Needed: a mount that carries a small brushless motor on top of a round carbon tube, 20 a year. Datum: the tube's axis under the motor's axis, x along the tube, z up.

- The tube is 12 mm across. Two 2.5 mm pins stand in it at x = ±16.5, with their tops at z = 9. They locate the mount and must not work out.
- Two clamps below the tube have M3 threads at x = ±16.5, y = ±9.7. Their faces lie at z = 2.8 and must be stopped after 0.4 mm of travel.
- The motor is 27.9 mm across, with four M3 threads, 3 mm deep, at ±8 and ±9.5 mm on a cross that may be turned. Its screws are M3 x 6 with heads 1.65 mm high. A 5 mm clip at its centre must run free.
- For blade clearance the motor's face stays below z = 12. A circuit board starts at x = 32.
- Loads: 7 N upward and 0.11 N m about z, with a warm motor.

The M3 x 6 screws set the thickness. Through 3.2 mm of plate they enter the motor by 2.8 mm, just short of the 3 mm it allows.

To keep the motor low, the plate's underside is at z = 7.2, only 1.2 mm above the tube. A 1.65 mm screw head doesn't fit there, so I turn the hole cross by 45 degrees and the heads hang over the tube's falling flanks. The motor's face comes to z = 10.4.

Two cradles, 7 mm wide, reach down the tube's flanks to z = 3.2, where they stop the clamps. Each has a 2.7 mm blind hole for its pin, closed by 1.2 mm of plate above, so the pins are shut in and keep the motor's angle even if the nylon creeps. A 7 mm centre hole frees the clip. Arms from the motor to the clamp screws complete the outline. It is sintered in PA12, which stands the motor's warmth and needs no tool.

The part in CadQuery (millimetres):

```python
"""Motor plate. The origin is on the tube's axis. Two deep cradles sit on the tube's flanks and on its cross pins, and carry the clamp screws."""

import math

import cadquery as cq

TUBE_D = 12
TUBE_R = TUBE_D / 2
M3_HOLE = 3.4
MOTOR_HOLES = [(8, 0), (-8, 0), (0, 9.5), (0, -9.5)]  # the 16 x 19 pattern of 22 mm motors
MOTOR_TURN = 45  # its leads leave between two holes
PLATE_Z, PLATE_T, PLATE_D, PLATE_HOLE = 7.2, 3.2, 28, 7  # the motor's screws go 2.8 into its base, which takes 3 at most
CLAMP_X, CLAMP_Y = 16.5, 9.7  # the four clamp screws, from the motor's axis
CLAMP_T = 7
CRADLE_Z, WAIST_W = 3.2, 13
MOTOR_PIN_L, MOTOR_PIN_Z, PIN_ROOM, PIN_END = 16, -7, 2.7, 0.2  # each pin lies shut in between plate and the clamp below the tube
CLAMP_SCREWS = [(x, y) for x in (-CLAMP_X, CLAMP_X) for y in (-CLAMP_Y, CLAMP_Y)]
CRADLES = [(-CLAMP_X, 0), (CLAMP_X, 0)]

diagonal = 2 * math.hypot(CLAMP_X, CLAMP_Y)
diagonal_angle = math.degrees(math.atan2(CLAMP_Y, CLAMP_X))

outline = (
    cq.Sketch()
    .circle(PLATE_D / 2)
    .slot(diagonal, CLAMP_T, angle=diagonal_angle)
    .slot(diagonal, CLAMP_T, angle=-diagonal_angle)
    .rect(2 * CLAMP_X, WAIST_W)
    .push(CRADLES)
    .slot(2 * CLAMP_Y, CLAMP_T, angle=90)
    .reset()
    .clean()
)
cradles = (
    cq.Workplane("XY", origin=(0, 0, CRADLE_Z))
    .pushPoints(CRADLES)
    .slot2D(2 * CLAMP_Y + CLAMP_T, CLAMP_T, 90)
    .extrude(PLATE_Z - CRADLE_Z)
)
tube = cq.Workplane("YZ").circle(TUBE_R).extrude(2 * CLAMP_X, both=True)
pins = (
    cq.Workplane("XY")
    .pushPoints(CRADLES)
    .circle(PIN_ROOM / 2)
    .extrude(MOTOR_PIN_Z + MOTOR_PIN_L + PIN_END)
)

plate = (
    cq.Workplane("XY", origin=(0, 0, PLATE_Z))
    .placeSketch(outline)
    .extrude(PLATE_T)
    .union(cradles)
    .cut(tube)
    .faces(">Z")
    .workplane(origin=(0, 0, 0))
    .pushPoints(CLAMP_SCREWS)
    .hole(M3_HOLE)
    .faces(">Z")
    .workplane(origin=(0, 0, 0))
    .transformed(rotate=(0, 0, -MOTOR_TURN))
    .pushPoints(MOTOR_HOLES)
    .hole(M3_HOLE)
    .faces(">Z")
    .workplane(origin=(0, 0, 0))
    .hole(PLATE_HOLE)  # room for the shaft's end
    .cut(pins)
)

result = plate
```
